- The on/off key in the back of a toy robot, pressed by a child's finger.
- Z = 0 is the flat seat behind the panel; Z points outward.
- The panel's hole has round ends, 13.8 x 7.6 mm. The panel's outer face is at Z 2.2.
- Behind it stands a 6 x 6 mm switch on the same centre. Its 3 mm plunger rests at Z −1.0, already pressed 0.4 mm, and has 0.9 mm left to go at 1.6 N. The switch body's top is at Z −2.2.
- The key must not come out through the hole, and must work when pressed off-centre.
- It needs a stand-by sign that won't wear off.
- One a robot, 100,000 a year.

The cap is 13.4 x 7.2 mm, which leaves 0.2 mm a side in the hole, and its face stands 0.15 mm proud of the panel. A 1 mm flange behind the panel keeps it in. The switch's own spring holds the flange on its seat through a 1.8 mm stem, so no other spring is needed.

Off-centre presses decide the flange's shape. If the key is pressed at its upper edge it rocks on the lower one, and a full flange would drop about 1.5 mm over the edge of the switch body. There is only 1.2 mm of room. I cut the flange away over a 7.2 mm width, and the two ends that remain do the holding.

It is moulded in ABS with 1.3 mm walls and a 1.5 mm roof. The stand-by sign is sunk 0.3 mm with sloping sides, so it releases from the mould and needs no print.

CAD program (build123d, mm):

```python
"""Power key. Z counts from the middle of the robot: the seat behind the panel, Z = 0 in the brief, lies at panel_pad, 40.8. Y points up."""

import functools
import math
from build123d import *

corner_r = 0.4
panel_edge_r = 0.4
usb_mound_face = 43.1
usb_length = 7.5
usb_setback = 0.4
power_key_size = (13.4, 7.2)
power_key_face = 43.15
power_symbol_d, power_symbol_line, power_symbol_depth, power_symbol_gap, power_symbol_slope = 4.4, 0.8, 0.3, 60, 40
panel_pad = 40.8
key_roof, key_stem_d = 1.5, 1.8
key_wall = 1.3
switch_size = 6
switch_h = 5
switch_preload = 0.4
rear_board_face = usb_mound_face - usb_setback - usb_length
plunger_top = switch_h - switch_preload


def peg(at, root, tip, d, draft=0.5):
    """A round post along Z, d across at its tip and wider at its root. Taken away, it is a cored hole."""
    height, plane = abs(tip - root), Plane((*at, root), (1, 0, 0), (0, 0, tip - root))
    if not draft:
        return Solid.make_cylinder(d / 2, height, plane)
    return Solid.make_cone(d / 2 + height * math.tan(math.radians(draft)), d / 2, height, plane)


def ramp(*ends):
    """A block between two rectangles, each given as xs, ys and z."""
    def outline(xs, ys, z):
        (x0, x1), (y0, y1) = sorted(xs), sorted(ys)
        return Wire.make_polygon([(x0, y0, z), (x1, y0, z), (x1, y1, z), (x0, y1, z)])
    return Solid.make_loft([outline(*end) for end in ends], ruled=True)


def rib(xs, ys, root, tip, draft=0.5):
    """A wall along Z that spans xs and ys at its tip and is thicker at its root."""
    more = abs(tip - root) * math.tan(math.radians(draft))
    return ramp((*[(min(span) - more, max(span) + more) for span in (xs, ys)], root), (xs, ys, tip))


def about(middle, size):
    return middle - size / 2, middle + size / 2


def prism(outline, start, end, draft=1):
    """The outline, set at height start, drawn to height end and narrowing on the way."""
    with BuildPart() as part:
        extrude(Pos(0, 0, start) * outline, abs(end - start), dir=(0, 0, end - start), taper=draft)
    return part.part


def oblong(size, more=0):
    with BuildSketch() as sketch:
        SlotOverall(size[0] + 2 * more, size[1] + 2 * more)
    return sketch.sketch


@functools.cache
def make_power_key():
    back, plunger = panel_pad - 1, rear_board_face + plunger_top
    with BuildPart() as key:
        add(prism(oblong(power_key_size), panel_pad, power_key_face, 0.5))
        fillet(key.edges().group_by(Axis.Z)[-1], panel_edge_r)
        add(prism(oblong(power_key_size, 1.1), panel_pad, back))
        add(rib(about(0, switch_size + 1.2), about(0, power_key_size[0]), back, panel_pad), mode=Mode.SUBTRACT)  # clears the switch when the key rocks
        add(prism(oblong(power_key_size, -key_wall), back, power_key_face - key_roof), mode=Mode.SUBTRACT)
        add(peg((0, 0), power_key_face - 1, plunger, key_stem_d))  # bears on the switch
        fillet(key.edges().filter_by_position(Axis.Z, *about(power_key_face - key_roof, 0.01)), corner_r)
        with BuildSketch(Plane.XZ.rotated((0, 0, 90 + power_symbol_gap / 2))):  # the sunk stand-by sign
            with Locations(((power_symbol_d - power_symbol_line) / 2, power_key_face)):
                Trapezoid(power_symbol_line, power_symbol_depth, 90 - power_symbol_slope, rotation=180, align=(Align.CENTER, Align.MIN))
        revolve(axis=Axis.Z, revolution_arc=360 - power_symbol_gap, mode=Mode.SUBTRACT)
        with BuildSketch(Plane.XY.offset(power_key_face)):
            with Locations((0, power_symbol_d / 4 - 0.1)):
                SlotOverall(power_symbol_d * 0.65, power_symbol_line, rotation=90)
        extrude(amount=-power_symbol_depth, taper=power_symbol_slope, mode=Mode.SUBTRACT)
    return key.part


result = make_power_key()
```
